This housing carries a robot's tool end on its last joint, with up to 28 N m passing through, and must keep out splashes; 6,000 a year. Measured from the joint's shoulder toward the tool, and in angle from the M8 socket, anticlockwise seen from the joint, the joint has a Ø68 spigot 8 long with M3 threads at 4.2 (34.5°, then every 45° from 67.5°), under a cover that needs Ø74 down to 8.4; a circuit board of Ø64, with a notch 16 wide that reaches in to 24 from the axis at the M8 socket, lies from 21.1 to 22.7 on M2.5 spacers (60, 240 and 300°), a force sensor of Ø64 x 6 seats at 32.7 with six M3 threads (from 30°) and a 4 mm dowel (120°), all at radius 28, and a Ø63 tool flange moves slightly inside, sealed by an O-ring at 43.2 in a Ø64 bore, its face at 53.3 and free for the last 6.5. The M8 socket sits at 16.7, with a Ø8 shank 5.5 long, flatted 3.4 from centre on the tool side, and a nut 10 across flats.

Joint, sensor and seal share one axis, so this is a turned sleeve of 6061-T6, Ø75 outside and 46.8 long. That length leaves the tool flange's last 6.5 free.

Inside, a ledge 5 thick divides it. The sensor lies against its tool side, drawn up by screws through the ledge, and the board's spacers stand on the other. The ledge's Ø47 bore lets the gauges' wires through. Above it the room is Ø65.4, for the board.

At the joint end, a Ø68 socket takes the spigot, with eight countersunk M3 holes in a collar of Ø74 under the cover. Twisted with 28 N m, each screw carries 28 / (0.034 × 8) = 103 N.

The M8 socket needs flat faces on a round wall. A 12 mm high flat outside and a milled pocket inside leave 2.8 between them, so the 5.5 shank still takes its 2 mm nut. A D-shaped hole keeps the socket from turning.

CAD program (FreeCAD, mm):

```python
"""Tool housing. The joint's shoulder lies at z = -46.3, the tool toward -z, and the M8 socket at +x."""

import FreeCAD as App
import Part
from FreeCAD import Vector
from math import atan2, cos, radians, sin, sqrt

TOOL_FACE = 99.6
LEAD_IN = 0.5
EDGE = 0.3
CLEAR = {2.5: 2.9, 3: 3.4, 4: 4.5, 6: 6.6, 8: 8.5}
SPIGOT_R = 34
COLLAR_R = 37
COLLAR_LENGTH = 8.4
RADIAL_SCREWS = 8
KEY_SCREW = 12  # one screw of each ring stands this many degrees out of step, so that a wrist goes on one way only
SINK_D = 7.1
JOINT = -46.3
TOOL_R, TOOL_CHAMFER, SOCKET_Z, SOCKET_FACE, SOCKET_FLAT = 37.5, 2, -63, 35.8, 12
SOCKET_R, SOCKET_SHANK, SOCKET_KEY, SOCKET_PLAY, SOCKET_CORNER = 4, 5.5, 3.4, 0.1, 1.8  # a flat on the shank, in a D-hole, turns the connector's key to the tool
NUT_SEAT = 33
NUT_ROOM = 6.5
NUT_ROUND = 4
ISO_HEIGHT = 6.5
SENSOR_BORE, TOOL_ROOM, LEDGE, LEDGE_BORE, LEDGE_CIRCLE = 32, 32.7, (-79, -74), 23.5, 28
DOWEL = 4
RIM_DOWEL = (LEDGE_CIRCLE, 120)
DOWN = Vector(0, 0, -1)


def polar(r, angle, z=0):
    a = radians(angle)
    return Vector(r * cos(a), r * sin(a), z)


def spaced(count, start=0):
    return [start + k * 360 / count for k in range(count)]


def corners(points):
    """A closed outline (r, z, chamfer) with its corners broken."""
    out = []
    for before, here, after in zip(points[-1:] + points[:-1], points, points[1:] + points[:1]):
        size, p = here[2] if len(here) > 2 else 0, Vector(here[0], 0, here[1])
        if not size:
            out.append(p)
            continue
        u = (Vector(before[0], 0, before[1]) - p).normalize()
        v = (Vector(after[0], 0, after[1]) - p).normalize()
        out += [p + u * size, p + v * size]
    return out


def half_section(points):
    """The face of a round piece, to be revolved about z."""
    line = corners(points)
    return Part.Face(Part.makePolygon(line + line[:1]))


def bore(at, along, d, depth, sink=0):
    """The solid that a hole takes away; threads are plain, at their major diameter."""
    mouth = at - along * 0.01
    cut = Part.makeCylinder(d / 2, depth + 0.01, mouth, along)
    if sink:
        cut = cut.fuse(Part.makeCone(sink / 2 + 0.01, 1, sink / 2 - 0.99, mouth, along))
    return cut


def screw_angles(count):
    first, *others = spaced(count, 180 / count)
    return [first + KEY_SCREW * (count == RADIAL_SCREWS), *others]


def collar_holes(z, r=COLLAR_R, count=RADIAL_SCREWS):
    return [bore(polar(r, a, z), polar(-1, a), CLEAR[3], 5, SINK_D) for a in screw_angles(count)]


LEDGE_SCREWS_AT = spaced(6, 30)
TOOL_BOARD_AT = (60, 240, 300)


def tool_housing_section():
    top, low = JOINT, ISO_HEIGHT - TOOL_FACE
    return [(SENSOR_BORE, low, LEAD_IN), (TOOL_R, low, TOOL_CHAMFER), (TOOL_R, top - COLLAR_LENGTH), (COLLAR_R, top - COLLAR_LENGTH), (COLLAR_R, top),
            (SPIGOT_R, top, LEAD_IN), (SPIGOT_R, top - COLLAR_LENGTH), (TOOL_ROOM, top - COLLAR_LENGTH - 1), (TOOL_ROOM, LEDGE[1]),
            (LEDGE_BORE, LEDGE[1], EDGE), (LEDGE_BORE, LEDGE[0], 1.2), (SENSOR_BORE, LEDGE[0])]


def ledge_holes():
    through = LEDGE[1] - LEDGE[0] + 1
    return [*(bore(polar(LEDGE_CIRCLE, a, LEDGE[1]), DOWN, CLEAR[3], through) for a in LEDGE_SCREWS_AT),
            *(bore(polar(LEDGE_CIRCLE, a, LEDGE[1]), DOWN, 2.5, through) for a in TOOL_BOARD_AT),
            bore(polar(*RIM_DOWEL, LEDGE[1]), DOWN, DOWEL, through)]


def nut_slot():
    x, y, z, r = NUT_SEAT - NUT_ROUND, SOCKET_FLAT / 2, SOCKET_Z - NUT_ROOM, NUT_ROUND
    outline = Part.Wire([
        Part.LineSegment(Vector(x + r, -y, z), Vector(x + r, y, z)).toShape(),
        Part.Arc(Vector(x + r, y, z), Vector(x, y + r, z), Vector(x - r, y, z)).toShape(),
        Part.LineSegment(Vector(x - r, y, z), Vector(x - r, -y, z)).toShape(),
        Part.Arc(Vector(x - r, -y, z), Vector(x, -y - r, z), Vector(x + r, -y, z)).toShape(),
    ])
    return Part.Face(outline).extrude(Vector(0, 0, TOOL_R))


def socket_hole():
    """The connector's D-hole; its flat lies toward the tool."""
    r, flat = SOCKET_R + SOCKET_PLAY, SOCKET_KEY + SOCKET_PLAY
    # centre of the rounded corner, down from the socket's axis and aside
    down = flat - SOCKET_CORNER
    aside = sqrt((r - SOCKET_CORNER) ** 2 - down ** 2)
    angle = atan2(aside, down)

    def point(d, y):
        return Vector(SOCKET_FACE, y, SOCKET_Z - d)

    def corner(side):
        middle = point(down + SOCKET_CORNER * cos(angle / 2), side * (aside + SOCKET_CORNER * sin(angle / 2)))
        return point(flat, side * aside), middle, point(r * cos(angle), side * r * sin(angle))

    left, right = corner(-1), corner(1)
    outline = Part.Wire([
        Part.LineSegment(left[0], right[0]).toShape(),
        Part.Arc(*right).toShape(),
        Part.Arc(right[2], point(-r, 0), left[2]).toShape(),
        Part.Arc(left[2], left[1], left[0]).toShape(),
    ])
    return Part.Face(outline).extrude(Vector(-SOCKET_SHANK, 0, 0))


housing = half_section(tool_housing_section()).revolve(Vector(0, 0, 0), Vector(0, 0, 1), 360)
housing = housing.cut(Part.makeBox(5, TOOL_R, SOCKET_FLAT, Vector(SOCKET_FACE, -TOOL_R / 2, SOCKET_Z - SOCKET_FLAT / 2)))
housing = housing.cut(nut_slot())
housing = housing.cut(socket_hole())
for hole in ledge_holes() + collar_holes(JOINT - COLLAR_LENGTH / 2):
    housing = housing.cut(hole)

result = housing.removeSplitter()
Part.show(result)
```
